The cup closes the back of a clock insert and clamps it to a glass pane. Depths run rearward from the pane's front face; heights are from the axis.

- Frame: base and rail 41 deep, with the pane midway, so their back is at 22.5. The recess floor is flush with it.
- Pane: rear face at 4, hole 78. A sponge washer, 87 x 81 x 3, is to be squeezed to 2 against it, with its edge hidden.
- Housing: three 4.8 bosses end at 13.7, at radius 34.5, at twelve o'clock and 20 degrees below three and nine, for 2.2 screws.
- Movement: 56 square, back at 20.7. Knobs, 9 across, 16 up and 16 to each side, tips at 25.7. Switch 4 x 4, 20 up, travel 4, tip at 26.2. Buzzer 10 up.
- Cell door: 55 x 30 x 1.5, R8, centre 16 down; a 1.2 tongue rises 1.6 above it. A 16 wide latch catches 36 down, at depth 22. The door must not push in.
- Pull: 50 N. Depth up to 31. Gold look through the glass.

ABS, moulded, metallised and lacquered gold, gives the look at little cost. The drum is 84 across with 1.5 walls and 1 degree of draft.

Toward the pane it widens to a 90 collar, which holds the washer, hides its edge and stops 0.5 short of the glass. The washer's seat lies at depth 6, which sets the 2 mm. Three wells carry the screw heads down to the bosses and fix that depth.

The back is at 26.5, so knobs and switch end just below it in a recess 4 deep and 24 wide. The recess floor clears the movement by 0.3 and has seven small holes for the buzzer.

The door's opening has 0.2 of play. Four ledges, 5 wide, lap the door by 1.3 and lie 0.2 in front of it, to stop it sinking. A 3 mm scoop gives a thumb room, and the latch catches under its floor.

The model, in CadQuery:

```python
"""Rear cup. z = 0 is the pane's front face and +z points to the viewer, so depths are negative; the axis is x = y = 0, and +y is up."""

import math
import cadquery as cq

BOARD_W = 41
PANE_T = 4
WALL, THIN_WALL, ROOT_R, DRAFT, PLAY = 1.5, 1.2, 0.4, 1, 0.2
SLOPE = math.tan(math.radians(DRAFT))
CASE_D = 16
KNOB_D = 9
KNOB_X = 16
KNOB_Y = 16
SLIDER_W = 4
SLIDER_Y = 20
SLIDER_TRAVEL = 4
BACK_ROOM = 0.3  # the cup seats on the bosses, clear of the movement
RECESS_Z, RECESS_DEEP = -(BOARD_W + PANE_T) / 2, 4
CUP_BACK_Z = RECESS_Z - RECESS_DEEP
CUP_FLOOR_Z = CUP_BACK_Z + WALL
BACK_Z = RECESS_Z + WALL + BACK_ROOM
FLOOR_Z = BACK_Z + CASE_D
BOSS_H = 9
BOSS_R = 34.5
BOSS_ANGLES = (90, 200, 340)
BOSS_Z = FLOOR_Z - BOSS_H
BOSS_PLACES = [(BOSS_R * math.cos(math.radians(angle)), BOSS_R * math.sin(math.radians(angle))) for angle in BOSS_ANGLES]
CUP_D, CUP_EDGE_R, RIM_D, RIM_GAP = 84, 2.5, 90, 0.5
GASKET_T = 3
GASKET_SQUEEZE = 1
CUP_RIM_Z, SEAT_Z = -PANE_T - RIM_GAP, -PANE_T - GASKET_T + GASKET_SQUEEZE
WELL_D = 5.4
WELL_HOLE = 2.7
RECESS_W = 24  # knobs and switch stand in a recess, below the cup's back
SOUND_D, SOUND_R, SOUND_Y = 1.6, 3, 10
DOOR_L = 55
DOOR_W = 30
DOOR_R = 8
DOOR_X = 1
LATCH_W = 16
LATCH_X = 36
SCOOP_DEEP = 3
LEDGE_W, LEDGE_L, LEDGE_PITCH = 5, 3, 36  # four ledges of the cup, clear of tongue and latch, stop the door from sinking in


def recess(grow=0):
    """The room round knobs and switch, from the cup's back inward."""
    width = RECESS_W + 2 * grow
    return (
        cq.Workplane("XY", origin=(0, KNOB_Y, CUP_BACK_Z))
        .slot2D(2 * KNOB_X + width, width)
        .extrude(RECESS_DEEP + grow, taper=2 * DRAFT)
        .faces(">Z").edges().fillet(WALL / 2 + grow)
    )


def scoop(grow=0):
    """The room for a thumb behind the door's latch, open through the cup's edge."""
    length = CUP_D / 2 - LATCH_X
    return (
        cq.Workplane("XY", origin=(0, -LATCH_X - length / 2, CUP_BACK_Z))
        .rect(LATCH_W + 2 * (PLAY + grow), length)
        .extrude(SCOOP_DEEP + grow)
    )


def door_opening():
    """The room for the door, down to its ledges; the notch for its latch lets a finger in beside the cell."""
    room = (
        cq.Workplane("XY", origin=(0, -DOOR_X - DOOR_W / 2, CUP_BACK_Z))
        .rect(DOOR_L + 2 * PLAY, DOOR_W + 2 * PLAY)
        .extrude(WALL + PLAY)
        .edges("|Z").fillet(DOOR_R + PLAY)
    )
    notch = (
        cq.Workplane("XY", origin=(0, -LATCH_X + DOOR_W / 2, CUP_BACK_Z))
        .rect(LATCH_W + 2 * PLAY, DOOR_W)
        .extrude(WALL + PLAY)
    )
    return room.union(notch)


rim, drum, shoulder = RIM_D / 2, CUP_D / 2, SEAT_Z - WALL
collar, back = rim - SLOPE * (CUP_RIM_Z - shoulder), drum - SLOPE * (shoulder - CUP_BACK_Z)
well_h = BOSS_Z - CUP_FLOOR_Z

profile = cq.Sketch().polygon([
    (0, CUP_BACK_Z), (back, CUP_BACK_Z), (drum, shoulder), (collar, shoulder), (rim, CUP_RIM_Z), (rim - THIN_WALL, CUP_RIM_Z),
    (collar - THIN_WALL, SEAT_Z), (drum - WALL, SEAT_Z), (back - WALL, CUP_FLOOR_Z), (0, CUP_FLOOR_Z), (0, CUP_BACK_Z),
])
for x, z, r in ((back, CUP_BACK_Z, CUP_EDGE_R), (back - WALL, CUP_FLOOR_Z, CUP_EDGE_R - WALL), (collar, shoulder, THIN_WALL)):
    profile = profile.reset().vertices(cq.selectors.NearestToPointSelector((x, z, 0))).fillet(r)
profile = profile.reset()
cup = cq.Workplane("XZ").placeSketch(profile).revolve(360, (0, 0, 0), (0, 1, 0))

for x, y in BOSS_PLACES:  # screw wells, which seat on the bosses
    well = cq.Solid.makeCone(WELL_D / 2 + THIN_WALL + SLOPE * well_h, WELL_D / 2 + THIN_WALL, well_h, cq.Vector(x, y, CUP_FLOOR_Z))
    hole = cq.Solid.makeCylinder(WELL_HOLE / 2, WALL, cq.Vector(x, y, BOSS_Z - WALL))
    bore = cq.Solid.makeCone(WELL_D / 2 + SLOPE * well_h, WELL_D / 2, well_h, cq.Vector(x, y, CUP_BACK_Z))
    cup = cup.union(cq.Workplane(obj=well)).cut(cq.Workplane(obj=hole)).cut(cq.Workplane(obj=bore))
cup = (
    cup.edges("%CIRCLE")
    .filter(lambda e: abs(e.Center().z - CUP_FLOOR_Z) < 0.01 and e.radius() < WELL_D)
    .fillet(ROOT_R)
)

# the scoop's walls, which end within the cup's own
scoop_walls = scoop(WALL).intersect(
    cq.Workplane("XY", origin=(0, 0, CUP_BACK_Z + WALL / 2)).circle(back - WALL / 2).extrude(CASE_D)
)
cup = cup.union(scoop_walls).union(recess(WALL)).cut(recess()).cut(scoop())

# openings for knobs, switch and buzzer
knobs = (
    cq.Workplane("XY", origin=(0, KNOB_Y, CUP_BACK_Z))
    .pushPoints([(-KNOB_X, 0), (KNOB_X, 0)])
    .circle(KNOB_D / 2 + 1)
    .extrude(2 * RECESS_DEEP)
)
switch = (
    cq.Workplane("XY", origin=(0, SLIDER_Y, CUP_BACK_Z))
    .rect(SLIDER_W + SLIDER_TRAVEL + 2, SLIDER_W + 2)
    .extrude(2 * RECESS_DEEP)
    .edges("|Z").fillet(1)
)
buzzer = (
    cq.Workplane("XY", origin=(0, SOUND_Y, CUP_BACK_Z))
    .circle(SOUND_D / 2)
    .extrude(2 * RECESS_DEEP)
    .polarArray(SOUND_R, 0, 360, 6)
    .circle(SOUND_D / 2)
    .extrude(2 * RECESS_DEEP)
)
cup = cup.cut(knobs).cut(switch).cut(buzzer)

# the door's seat
ledges = (
    cq.Workplane("XY", origin=(0, -DOOR_X - DOOR_W / 2, CUP_FLOOR_Z))
    .rarray(LEDGE_PITCH, DOOR_W + 2 * PLAY, 2, 2)
    .rect(LEDGE_W, LEDGE_L)
    .extrude(WALL)
)
cup = cup.union(ledges).cut(door_opening())

result = cup
```
